Needed: 500 a year of a layer that keeps a live metal sheet from touching an aluminium end plate, at up to 7 V, in an electrolyzer clamped with 30 kN.

All positions are from the centre of the stack, seen from the front.
- End plate: 87 × 100 mm, corners cut by 9 mm. Its bolt holes open to 9.4 mm at the face, its pin hole to 5.4 mm.
- Live sheet: 81 × 94 mm, corners rounded to 8 mm radius, with a tab 17 mm wide centred on y = 27 that runs out to the right past the end plate.
- A live M6 screw head, 10 mm across, at (49.5, 27), on the end plate's side of the tab. Nothing may be pinched under it. The screw's hole in the tab is 6.5 mm.
- Ten sleeves, 7 mm, at (±33, 0), (±33, ±28.2), (±14, ±39.2); a pin, 3 mm, at (-33, 14).
- Four port noses, 13 mm, at (±15, ±25), in recesses 20 mm wide and 16.2 mm high.

Creepage from live sheet to aluminium: at least 0.5 mm, with 0.4 mm of play between layer and end plate taken up. Temperature up to 70 °C.

At 7 V the film's thickness hardly matters electrically; the distance round its edges does. I use 0.35 mm polyester film, which lies flat under the clamp and is cut in one stroke of a steel-rule die.

The outline follows the end plate, 0.3 mm inside its edge, so the film stands out 2.7 mm past the live sheet's sides and 0.9 mm past its rounded corners. Along the tab an ear 19 mm wide continues to x = 44.1. That is 1 mm wider than the tab on each side and 0.6 mm past the end plate, yet 0.4 mm short of the screw head where the brief puts it. Creepage is shortest there: 0.6 + 0.35 = 0.95 mm, or 0.55 mm with the play against it.

The 0.4 mm to the screw head does not survive the play. Film and tab can shift 0.4 mm against each other on the sleeves, and the screw 0.25 mm in its hole, so the head can land on 0.25 mm of film. A shorter ear would fail on creepage. Holding the screw outward while its nut is tightened would clear the film, but only if the fitter remembers it every time. I therefore ask the live sheet's designer to move the screw's hole 0.5 mm outward, to x = 50. That leaves at least 0.4 + 0.5 - 0.4 - 0.25 = 0.25 mm however the screw lies. The tab ends at x = 57.5, so 4.25 mm of metal remains beyond the hole.

Sleeve holes are 7.4 mm and the pin hole 3.4 mm. The aluminium is set back 1 mm round both. Port holes are 14 mm, which clears the noses and leaves 1.1 mm of film to the nearest edge of the recess.

The die needs holes and webs of at least 3 mm. The narrowest web, between a port and a bolt, is 3.5 mm.

CAD program (FreeCAD, mm):

```python
"""Rear insulator."""

import math

import FreeCAD as App
import Part
from FreeCAD import Vector

WIDTH = 87
HEIGHT = 100
CORNER_CUT = 9
CORNER_R = 4
SIDE_BOLT_X, SIDE_BOLT_PITCH = 33, 28.2
END_BOLT_X, END_BOLT_Y = 14, 39.2
SLEEVE_HOLE = 7.4
PIN_AT = (-SIDE_BOLT_X, 14)
PIN_HOLE = 3.4
TAB_W = 17
TAB_Y = 27
INSULATOR_T, INSULATOR_INSET = 0.35, 0.3  # the film covers the end plate's face, 2.7 past the live plate's sides
EAR_END, EAR_W, EAR_R = 44.1, TAB_W + 2, 0.5  # it follows the tab past the end plate; cut back to clear the screw's head, with the screw at x = 50
INSULATOR_HOLE = 14  # the noses of the port liners pass through the rear film
ACTIVE_H = 34
LAND_W = 1.3
BOSS_D = 7
SEAT_W = 3.2
PORT_X, PORT_Y = 15, ACTIVE_H / 2 + LAND_W + SEAT_W + BOSS_D / 2
SIDE_BOLTS = [(x, row * SIDE_BOLT_PITCH) for x in (-SIDE_BOLT_X, SIDE_BOLT_X) for row in (-1, 0, 1)]
END_BOLTS = [(x, y) for y in (END_BOLT_Y, -END_BOLT_Y) for x in (END_BOLT_X, -END_BOLT_X)]
BOLTS = SIDE_BOLTS + END_BOLTS
WATER, OXYGEN, HYDROGEN, DRAIN = (-PORT_X, -PORT_Y), (PORT_X, PORT_Y), (-PORT_X, PORT_Y), (PORT_X, -PORT_Y)
PORTS = [WATER, OXYGEN, HYDROGEN, DRAIN]


def upright_edges(shape):
    return [e for e in shape.Edges if e.BoundBox.ZLength > INSULATOR_T / 2]


def end_blank(inset):
    """The end plate's outline, drawn in by inset, as a sheet."""
    x, y = WIDTH / 2 - inset, HEIGHT / 2 - inset
    cut = CORNER_CUT - inset * (2 - math.sqrt(2))
    points = [
        (x, -y + cut), (x, y - cut), (x - cut, y), (-x + cut, y),
        (-x, y - cut), (-x, -y + cut), (-x + cut, -y), (x - cut, -y),
    ]
    outline = Part.makePolygon([Vector(px, py, 0) for px, py in points + points[:1]])
    blank = Part.Face(outline).extrude(Vector(0, 0, INSULATOR_T))
    return blank.makeFillet(CORNER_R - inset, upright_edges(blank))


ear = Part.makeBox(EAR_END, EAR_W, INSULATOR_T, Vector(0, TAB_Y - EAR_W / 2, 0))
ear = ear.makeFillet(EAR_R, upright_edges(ear))
sheet = end_blank(INSULATOR_INSET).fuse(ear).removeSplitter()

# holes for sleeves, pin and port noses
holes = [
    Part.makeCylinder(hole / 2, INSULATOR_T + 2, Vector(x, y, -1))
    for places, hole in ((BOLTS, SLEEVE_HOLE), ([PIN_AT], PIN_HOLE), (PORTS, INSULATOR_HOLE))
    for x, y in places
]

result = sheet.cut(Part.makeCompound(holes))
Part.show(result)
```
